A pouch cell sits in an open ABS tub, and your piece closes it for good. The owner handles this pack at every swap and must not be able to open it.

The tub's rim is the datum. Its outline is 17.8 x 38.6 mm with 1.5 mm corner radii, and the wall is 1.1 mm thick. Inside, the cell is 15 mm wide with rounded edges, it ends 1.4 mm from the outside of the tail wall, and its top is 0.5 mm below the rim. At the middle of one short end, the nose, a connector with a 7 mm wide collar comes to 0.1 mm below the rim and reaches 3 mm inward.

The pack slides nose first into a bay whose roof is 1.4 mm above the rim, so the leading edge must not catch. It has to hold through falls of 1.5 m. We need 200,000 a year.

Closing it for good without a hot tool or solvent near the cell means an ultrasonic weld, and that wants the tub's own plastic: ABS, injection moulded.

The plate is 1.1 mm thick, which leaves 0.3 mm under the bay's roof. A ridge 0.4 mm wide and 0.3 mm high runs round the underside over the middle of the tub's wall. The sound's energy gathers at its sharp edge, so it melts first and joins the rim.

Inside the ridge runs a step 0.7 mm wide and 0.5 mm deep, with 0.1 mm of play to the wall. It centres the lid before welding and ends level with the cell's top. Along the sides the cell's rounded edges fall away beneath it, but at the tail it would lie over the last 0.5 mm of the cell with next to no gap, and on a cell slightly over size its edge would shake against the foil during the weld. So the step is left out at the tail over the 14 mm between its two long sides, whose ends still centre the lid lengthwise. Ridge and step are left out over 7.3 mm at the nose, where the connector comes almost up to the rim.

The upper edges are chamfered by 0.3 mm, and the nose has a larger bevel of 0.6 mm to lead the pack under the roof.

The part in build123d (millimetres):

```python
"""Battery lid."""

import functools
import math
from build123d import *

PLAY = 0.1  # for each moulding in a fit
PACK_W = 17.8
PACK_L = 38.6
PACK_WALL = 1.1
PACK_ROUND = 1.5
LID_LEAD_IN = 0.6
STEP_T = 0.7
STEP_H = 0.5
RIDGE_W, RIDGE_H = 0.4, 0.3  # energy director under the lid
CELL_Y = 7.2
JACK_COLLAR = (7, 1)
JACK_FLOAT = 0.15


def shape(corners):
    """A face through corners (x, y) or (x, y, radius)."""
    with BuildSketch(mode=Mode.PRIVATE) as outline:
        turn = sum(a[0] * b[1] - a[1] * b[0] for a, b in zip(corners, [*corners[1:], corners[0]]))
        Polygon(*[c[:2] for c in (corners if turn > 0 else corners[::-1])], align=None)
        for x, y, radius in (c for c in corners if len(c) > 2 and c[2]):
            fillet(outline.vertices().sort_by_distance((x, y, 0))[0], radius)
    return outline.sketch


def drawn_in(corners, by):
    """The same anticlockwise outline, moved inward all round."""
    moved = []
    for before, (x, y, radius), after in zip([corners[-1], *corners], corners, [*corners[1:], corners[0]]):
        a, b = Vector(x - before[0], y - before[1]).normalized(), Vector(after[0] - x, after[1] - y).normalized()
        shift = Vector(-a.Y - b.Y, a.X + b.X) * (by / (1 + a.dot(b)))
        moved.append((x + shift.X, y + shift.Y, radius and radius - math.copysign(1, a.cross(b).Z) * by))
    return moved


HIGH = (Align.CENTER, Align.CENTER, Align.MAX)


def oblong(x0, x1, y0, y1, radius=0):
    return [(x1, y0, radius), (x1, y1, radius), (x0, y1, radius), (x0, y0, radius)]


def pack_outline():
    return oblong(-PACK_W / 2, PACK_W / 2, 0, PACK_L, PACK_ROUND)


@functools.cache
def make_battery_lid():
    """A sharp ridge, which melts into the case's rim, and a step that centres it run round its underside, but for the jack; the step is open at the tail too, clear of the cell. Origin under the middle of its nose."""
    with BuildPart() as lid:
        with BuildSketch(Plane.XZ.offset(-PACK_L / 2)), Locations(((PACK_W - PACK_WALL) / 2, 0)):
            add(shape([(-RIDGE_W / 2, 0), (0, -RIDGE_H), (RIDGE_W / 2, 0)]))
        sweep(path=shape(drawn_in(pack_outline(), PACK_WALL / 2)).face().outer_wire())
        with BuildSketch():
            add(shape(drawn_in(pack_outline(), PACK_WALL + PLAY)))
            inner = PACK_WALL + PLAY + STEP_T
            add(shape(oblong(inner - PACK_W / 2, PACK_W / 2 - inner, inner, PACK_L)), mode=Mode.SUBTRACT)  # runs out at the tail, over the cell's end
        extrude(amount=-STEP_H)
        Box(JACK_COLLAR[0] + 2 * JACK_FLOAT, CELL_Y, PACK_WALL, align=HIGH, mode=Mode.SUBTRACT)
        with BuildSketch():
            add(shape(pack_outline()))
        extrude(amount=PACK_WALL)
        chamfer(lid.faces().sort_by(Axis.Z)[-1].edges(), 0.3)
        split(bisect_by=Plane((0, LID_LEAD_IN, PACK_WALL), z_dir=(0, 1, -1)), keep=Keep.TOP)
    return lid.part


result = make_battery_lid()
```
